- Keeps an aluminium piston from touching its barrel. Two are fitted per cylinder, 800 a year.
- Piston: 64 mm across, with a groove 10.2 mm wide and 61.7 mm at its floor. The piston is one piece, so the part must get over it.
- Barrel: anodised aluminium, honed to 65 mm.
- Sideways load about 80 N at full stroke; speed 83 mm/s.
- Lightly greased; the unit warms up by perhaps 50 degrees in use.
- It seals nothing, and air should pass it.

Against anodised aluminium with little grease I want a plastic that slides well and hardly swells: acetal. The load is no problem, since 80 N over 64.85 x 10 mm is 0.12 MPa.

The ring is turned from tube, parted off at 10 mm and slit. Its bore matches the groove's floor at 61.7 mm. Its outside is 64.85 mm, so it stands 0.4 mm proud of the piston and has 0.15 mm of play in the barrel. Chamfers of 0.5 mm help it into the bore.

The slit does three jobs. It lets the ring spring open over the 64 mm piston, and it leaves room for heat: 50 degrees lengthen a 200 mm circumference by about 1.1 mm, so a 2 mm gap never closes. It also lets air through.

The model, in build123d:

```python
"""Wear ring."""

import math
from build123d import *

EDGE = 0.5  # lead-in chamfer
WEAR_D = 64.85
WEAR_BORE = 61.7
WEAR_W = 10
WEAR_GAP = 2


def lands(start, *steps, inside=False):
    """The (diameter, z) outline of a stepped shaft or bore. A step is (diameter, its end, chamfer at its start, chamfer at its end)."""
    way, points = (2 if inside else -2), []
    for d, end, first, last in ((*step, 0, 0)[:4] for step in steps):
        points += [(d + way * first, start), (d, start + first)] if first else [(d, start)]
        points += [(d, end - last), (d + way * last, end)] if last else [(d, end)]
        start = end
    return [p for k, p in enumerate(points) if k == 0 or math.dist(p, points[k - 1]) > 1e-6]


def half_section(outside, inside=None):
    """The sketch to revolve, between an outside and an inside outline."""
    inside = inside or [(0, outside[0][1]), (0, outside[-1][1])]
    with BuildSketch(Plane.XZ) as section:
        with BuildLine():
            Polyline([(d / 2, z) for d, z in outside + inside[::-1]], close=True)
        make_face()
    return section.sketch


WEAR_OUTSIDE = lands(0, (WEAR_D, WEAR_W, EDGE, EDGE))
WEAR_INSIDE = lands(0, (WEAR_BORE, WEAR_W))

with BuildPart() as part:
    revolve(half_section(WEAR_OUTSIDE, WEAR_INSIDE), Axis.Z)
    with Locations((0, WEAR_D / 2, WEAR_W / 2)):
        Box(WEAR_GAP, WEAR_D / 2, WEAR_W, mode=Mode.SUBTRACT)

result = part.part
```
